A gearbox shaft must drive a 25-tooth idler of module 1.5 and 20° pressure angle, whose axis is 35.25 mm away. Measured from the gearbox's face, the shaft has its shoulder at 4.5 mm and its end at 18.5; it is 16 k6 with a keyway for a 5 mm key. The idler's teeth lie between 8.5 and 18.5 mm. Up to 8 mm there is a round opening of 40 mm, and a cover plate closes the space at 19 mm. The torque reaches 37 N m and reverses; the gears run in grease at up to 375 rpm. Make 600 a year.

The centre distance fixes the teeth: 2 x 35.25 / 1.5 - 25 = 22. The toothed part is 10 mm wide, to match the idler. At 37 N m the tooth force is 37 / 0.0165 = 2.2 kN, and the root stress 2,240 / (10 x 1.5 x 0.33) = 450 MPa. Plain carbon steel would not last with reversing load. 16MnCr5 is hobbed soft and case-hardened.

A boss of 28 mm diameter extends the hub to 14 mm, into the round opening and up to the shaft's shoulder. It lies below the tooth roots, so the hob runs out freely. Over the keyway 3.7 mm of boss remain.

The bore is 0.025 mm under 16. The pinion is warmed and shrunk on, and the fit drives without play when the torque reverses; the key is a back-up. The bore is ground last, since hardening moves it. Each tooth is 0.1 mm thinner than nominal, for backlash.

CAD program (build123d, mm):

```python
"""Pinion. z = 21 is the gearbox's face, and the shaft points to +z."""

import math
from functools import cache
from build123d import *

SIDES = (-1, 1)
N7 = 0.025
LEAD_IN = 0.5
KEY_W = 5
KEY_HUB = 2.3
MODULE = 1.5
PINION_TEETH = 22
GEAR_W = 10
BACKLASH = 0.1
CASE_IN = 21
CASE_WALL = 8
BOX_SHAFT = 16


def outline(points, radius=0, plane=Plane.XY):
    """A sketch through corner points, its corners rounded."""
    with BuildSketch(plane) as sketch:
        Polygon(*points, align=None)
        if radius:
            fillet(sketch.vertices(), radius)
    return sketch.sketch


def turned(*points):
    """Half section of a round piece, as (diameter, z) corners."""
    return outline([(d / 2, z) for d, z in points], plane=Plane.XZ)


def block(x, y, z, mode=Mode.ADD):
    """A box between two limits on each axis."""
    with Locations((sum(x) / 2, sum(y) / 2, sum(z) / 2)):
        Box(abs(x[1] - x[0]), abs(y[1] - y[0]), abs(z[1] - z[0]), mode=mode)


def rod(d, z0, z1, points=((0, 0),), plane=Plane.XY, mode=Mode.ADD):
    with Locations(plane), Locations(*[(x, y, (z0 + z1) / 2) for x, y in points]):
        Cylinder(d / 2, abs(z1 - z0), mode=mode)


def hub_keyway(d, z):
    block((0, d / 2 + KEY_HUB), (-KEY_W / 2, KEY_W / 2), z, Mode.SUBTRACT)


def hub_bore(d, z0, z1):
    """Corners of a through bore with its lead-ins, from the top down."""
    return [(d + 2 * LEAD_IN, z1), (d, z1 - LEAD_IN), (d, z0 + LEAD_IN), (d + 2 * LEAD_IN, z0)]


GEAR_IN = CASE_IN + CASE_WALL
GEAR_OUT = GEAR_IN + 0.5 + GEAR_W
PINION_KEY_L = 14
PINION_IN = GEAR_OUT - PINION_KEY_L


def gear_outline(teeth):
    """Involute teeth of 20 degrees; the first stands on +x."""
    pitch, pressure = MODULE * teeth / 2, math.radians(20)
    base, root, tip = pitch * math.cos(pressure), pitch - 1.25 * MODULE, pitch + MODULE

    def flank(r, middle, way):
        angle = math.acos(min(base / r, 1))
        half = (math.pi * MODULE / 2 - BACKLASH) / (2 * pitch) + math.tan(pressure) - pressure - math.tan(angle) + angle
        return r * math.cos(middle + way * half), r * math.sin(middle + way * half)

    radii = [base + (tip - base) * f for f in (0, 0.15, 0.4, 0.7, 1)]
    with BuildSketch() as wheel:
        with BuildLine():
            for k in range(teeth):
                middle, following = 2 * math.pi * k / teeth, 2 * math.pi * (k + 1) / teeth
                for way in SIDES:
                    Line(flank(root, middle, way), flank(base, middle, way))
                    Spline(*[flank(r, middle, way) for r in radii])
                Line(flank(tip, middle, -1), flank(tip, middle, 1))
                Line(flank(root, middle, 1), flank(root, following, -1))
        make_face()
    return wheel.sketch


def gear(teeth, bore_d, boss_from=None, boss_d=None):
    with BuildPart() as wheel:
        extrude(Pos(0, 0, GEAR_OUT) * gear_outline(teeth), GEAR_W, dir=(0, 0, -1))
        if boss_from:
            rod(boss_d, boss_from, GEAR_OUT)
            hub_keyway(bore_d, (boss_from, GEAR_OUT))
        revolve(turned((0, GEAR_OUT), *hub_bore(bore_d, boss_from or GEAR_OUT - GEAR_W, GEAR_OUT), (0, boss_from or GEAR_OUT - GEAR_W)), Axis.Z, mode=Mode.SUBTRACT)
    return wheel.part


@cache
def make_pinion():
    return gear(PINION_TEETH, BOX_SHAFT - N7, PINION_IN, 28)


result = make_pinion()
```
